Please design the eye of a furry toy mouse: a dark, shiny bead about 5 mm across that looks out of the pile. A small child mustn't be able to pull it off, so it has to hold 90 N straight outward.

Take the surface of the fur as the datum, and measure inward, square to it. Plush and glue take the first 0.85 mm, then comes a rigid ABS shell 1.1 thick, whose inner face lies at 1.95. A round hole of 2.5 mm runs through both. The shell's inside is gently domed. From within, a tool up to 4.4 mm across can reach the hole before the body is fitted to the toy. Indoor use. Each mouse has two eyes, which makes 400,000 a year.

What counts is the 90 N pull, so the bead is only the visible end of a rivet. I mould it in black ABS, with the bead in a polished cavity, and stake the stem with heat from inside the shell.

- **Stem:** 2.4 mm in the 2.5 hole. 90 N over 4.5 mm² is 20 MPa, which ABS holds.
- **Staked head:** 4 mm across and 1.1 high, within reach of a 4.4 tool. It bears on the ring round the hole with about 12 MPa. Its rim slopes by 0.25 to follow the domed shell.
- **Bead:** half a sphere, 5.2 mm across. It covers the hole, and its flat side sits 0.45 below the fur's surface, so the pile closes round it.

As moulded, the stem is a plain cylinder, longer by the volume that the head takes up.

The model, in CadQuery:

```python
"""Eye. z = 0 is the skin."""

import math
import cadquery as cq

FUR = 0.8  # plush with its pile laid flat
GLUE = 0.05
SHELL_WALL = 1.1
SHELL_OUT = FUR + GLUE
SHELL_IN = SHELL_OUT + SHELL_WALL
EYE_D = 5.2
EYE_SINK = 0.45
EYE_STEM = 2.4  # 20 MPa under the toy standard's pull of 90 N
EYE_HEAD = (4, 1.1)  # diameter and height as staked
STAKE_Z = SHELL_IN + 0.08  # depth of a staked head under the skin
STAKE_SAG = 0.25  # its rim follows the dome


def stem(diameter, head, root, staked):
    """A stem through fur and shell, from so deep under the skin. As moulded, it is longer by what makes the head."""
    r, rim, end = diameter / 2, head[0] / 2, STAKE_Z + head[1]
    upset = (
        cq.Workplane("XZ")
        .polyline([(0, -root), (0, -end), (rim, -end), (rim, -STAKE_Z - STAKE_SAG), (r, -STAKE_Z), (r, -root)])
        .close()
        .revolve(360, (0, 0), (0, 1))
    )
    if staked:
        return upset
    length = upset.val().Volume() / (math.pi * r * r)
    return cq.Workplane("XY", origin=(0, 0, -root)).circle(r).extrude(-length)


staked = True

eye = (
    cq.Workplane("XY", origin=(0, 0, -EYE_SINK))
    .sphere(EYE_D / 2, angle1=0, angle2=90)
    .union(stem(EYE_STEM, EYE_HEAD, EYE_SINK, staked))
)

result = eye
```
